Close the top of a small robot's drive module and hold its contents still. Hair must stay out of the gears.

Positions are from the ball's centre, z up. The tray below has a rim of 30.4 x 56.6 mm at z -28. It offers screw bosses, 4.3 mm across, at (±9.2, ±22.4), with tops at z -24.6, for 2 mm screws. The robot's shell is a ceiling at z -21.2, and two of its bosses, 4.5 mm across at their lower ends and 4.8 mm at the ceiling, come down through you at (0, ±22.4).

Half of each motor stands above the rim: 12 mm wide, up to z -23, at y ±12.5, with a 4 mm nose, 0.8 mm long, that ends inside one side wall, and a 3 mm shaft that goes on through. An 8 mm idler holder passes the opposite wall on each axle. A 1 mm circuit board lies on the tray at z -28, on pegs at (11, 3.6) and (-11, -3.6), and mustn't lift. Its connector, 10.2 x 5.1 mm, has to reach a mate in the ceiling at the centre; the body stops at z -24.8, and only its pins, within 9.2 x 4.1 mm, pass through you. A stalled motor twists with 25 mN·m.

The tray gives the strength, so the cover can be a light ABS moulding with 1.5 mm side walls and a 1.4 mm roof. Its top is at z -21.4, 0.2 mm under the ceiling.

Ribs hang from the roof and meet the motors and idler holders from above, so four screws clamp everything at once. Two 3.2 mm posts press on the circuit board over its pegs. Plain lands and posts would only touch: they end exactly at the nominal heights, and the cups stop on the tray's bosses. A 1 mm board may be 0.1 mm thin, and then it could lift by that much; a motor under size would be loose too. So two crush pips, 0.2 mm high, stand on each land, near its ends, and two on each post, beside the peg. A thin board still squeezes them by 0.1 mm; for a part over size the light roof gives, with 0.2 mm free above it.

A stalled motor is held by its flat sides: 25 mN·m across pips 7 mm apart is about 3.6 N. A pip is 0.43 mm across its root, so at some 50 MPa for ABS it takes about 7 N to flatten, and all twelve ask about 22 N of each screw. A ridge as wide, right across the land, would take over three times as much as a pip and bow the roof more.

Half-round notches in the side walls close round the noses and holders and leave hair only a few hundredths of a millimetre.

The screws sit in cups, with their heads bearing 1.8 mm below the top so they clear the ceiling. The cups' lower ends fit over the tray's bosses and locate the cover. All of it draws straight up and down, so the tool needs no slides.

The part in FreeCAD (millimetres):

```python
"""Drive cover."""

import math
import FreeCAD as App
import Part
from FreeCAD import Vector

DRAFT = 1.0
STAND = 41.5  # ball's centre above the underside of the tracks
CLEAR_D = 2.3
HEAD_ROOM = 4.2
BOSS_D, CUP_D = 4.5, 6.6  # a boss that takes the thread, and one that sinks the head
RIB = 1.1
WHEELBASE, WHEEL_D, BELT_T = 25, 24, 1.5
AXLE_Y, AXLE_Z = WHEELBASE / 2, WHEEL_D / 2 + BELT_T - STAND
HOLDER_D = 8
HOLDER_FLANGE = 1.2
MOTOR_W, MOTOR_H, GEARBOX_L, CAN_L = 12, 10, 9, 15
NOSE_D = 4
MODULE_W, MODULE_L, MODULE_WALL, MODULE_TOP = 30.4, 56.6, 1.5, -21.4
MODULE_ROOF = MODULE_TOP - MODULE_WALL + 0.1
MOTOR_X = MODULE_W / 2 - MODULE_WALL - 0.1  # the gearbox's face
SADDLES = (MOTOR_X - GEARBOX_L - 0.1 - RIB / 2, -8)  # ribs across the can; the first stops the gearbox
MODULE_SCREWS = [(0, -22.4), (0, 22.4)]
COVER_SCREWS = [(x, y) for x in (-9.2, 9.2) for _, y in MODULE_SCREWS]
COVER_SEAT, COVER_JOINT = -23.2, -24.6
PCB_T = 1.0
DRIVE_PEGS = [(11, 3.6), (-11, -3.6)]
PIP_D, PIP_H = 0.2, 0.2  # crush pips: across the tip, and how far they stand past the nominal heights
LAND_PIPS = [(x, y + end) for x in (0.5 - MOTOR_X, MOTOR_X - 0.5) for y in (-AXLE_Y, AXLE_Y) for end in (-3.5, 3.5)]
POST_PIPS = [(x, y + side) for x, y in DRIVE_PEGS for side in (-1.25, 1.25)]  # they bear on the board beside the peg's hole
POGO_BODY = (10.2, 5.1, 2.2)
TURNS = (0, 180)  # the right drive is the left one turned half round


def tan(degrees):
    return math.tan(math.radians(degrees))


def turned(shapes):
    return [s.rotated(Vector(0, 0, 0), Vector(0, 0, 1), turn) for turn in TURNS for s in shapes]


def pins(places, d, root, tip, draft=DRAFT):
    """Round bosses, or the holes that core pins leave: d across at height tip, and wider by the draft at height root."""
    height = abs(tip - root)
    wide = d / 2 + height * tan(draft)
    low, high = (wide, d / 2) if root < tip else (d / 2, wide)
    bases = [Vector(x, y, min(root, tip)) for x, y in places]
    if draft:
        return [Part.makeCone(low, high, height, base) for base in bases]
    return [Part.makeCylinder(d / 2, height, base) for base in bases]


def drafted(w, l, root, tip, draft=DRAFT):
    """A block that is w x l at height root and narrows toward height tip."""
    inset = abs(tip - root) * tan(draft)
    wires = []
    for x, y, z in ((w / 2, l / 2, root), (w / 2 - inset, l / 2 - inset, tip)):
        wires.append(Part.makePolygon([
            Vector(-x, -y, z), Vector(x, -y, z), Vector(x, y, z), Vector(-x, y, z), Vector(-x, -y, z),
        ]))
    return Part.makeLoft(wires, True, True)


def saddles():
    """Ribs that hold both motors and idler holders from above."""
    seat = AXLE_Z + MOTOR_H / 2
    can_x = MOTOR_X - GEARBOX_L - CAN_L
    can = Part.makeCylinder(MOTOR_W / 2 + 0.05, CAN_L, Vector(can_x, AXLE_Y, AXLE_Z), Vector(1, 0, 0))
    can = can.common(Part.makeBox(CAN_L, 2 * MOTOR_W, MOTOR_H, Vector(can_x, AXLE_Y - MOTOR_W, AXLE_Z - MOTOR_H / 2)))
    ribs = []
    for x in (*SADDLES, HOLDER_FLANGE + 0.1 + RIB / 2 - MOTOR_X):
        rib = drafted(RIB, MOTOR_W - 0.2, MODULE_TOP, seat - 1.8, draft=0.6)
        ribs.append(rib.translated(Vector(x, AXLE_Y, 0)).cut(can))
    for x in (MOTOR_X - 0.5, 0.5 - MOTOR_X):  # lands that bear on the gearbox's front plate and the holder's flange
        ribs.append(drafted(1.6, MOTOR_W - 4, MODULE_TOP, seat).translated(Vector(x, AXLE_Y, 0)))
    return turned(ribs)


def axle_seats():
    """Half-round notches in the module's side walls."""
    length = 2 * MODULE_WALL + 0.6
    seats = []
    for side, d in ((1, NOSE_D), (-1, HOLDER_D)):
        base = Vector(side * MODULE_W / 2 - length / 2, AXLE_Y, AXLE_Z)
        seats.append(Part.makeCylinder(d / 2 + 0.04, length, base, Vector(1, 0, 0)))
    return turned(seats)


cover = drafted(MODULE_W, MODULE_L, AXLE_Z, MODULE_TOP)
cover = cover.cut(drafted(MODULE_W - 2 * MODULE_WALL, MODULE_L - 2 * MODULE_WALL, AXLE_Z, MODULE_ROOF, draft=0.6))
cover = cover.fuse(saddles()).removeSplitter()
cover = cover.fuse(pins(COVER_SCREWS, CUP_D, MODULE_ROOF, COVER_JOINT - 1))
cover = cover.fuse(pins(DRIVE_PEGS, 3.2, MODULE_ROOF, AXLE_Z + PCB_T)).removeSplitter()
for pips, seat in ((LAND_PIPS, AXLE_Z + MOTOR_H / 2), (POST_PIPS, AXLE_Z + PCB_T)):  # squeezed as the screws go home
    cover = cover.fuse(pins(pips, PIP_D, seat, seat - PIP_H, draft=30))
cover = cover.cut(axle_seats())
cover = cover.cut(pins(COVER_SCREWS, BOSS_D, COVER_JOINT - 1, COVER_JOINT, 6))
cover = cover.cut(pins(COVER_SCREWS, HEAD_ROOM, MODULE_TOP, COVER_SEAT))
cover = cover.cut(pins(COVER_SCREWS, CLEAR_D, COVER_SEAT, COVER_JOINT, 0))
cover = cover.cut(pins(MODULE_SCREWS, BOSS_D + 0.45, MODULE_TOP, MODULE_ROOF, 12))  # slips over the shell's bosses
cover = cover.cut(Part.makeBox(
    POGO_BODY[0], POGO_BODY[1], 2 * MODULE_WALL,
    Vector(-POGO_BODY[0] / 2, -POGO_BODY[1] / 2, MODULE_TOP - MODULE_WALL),
))

result = cover.removeSplitter()
Part.show(result)
```
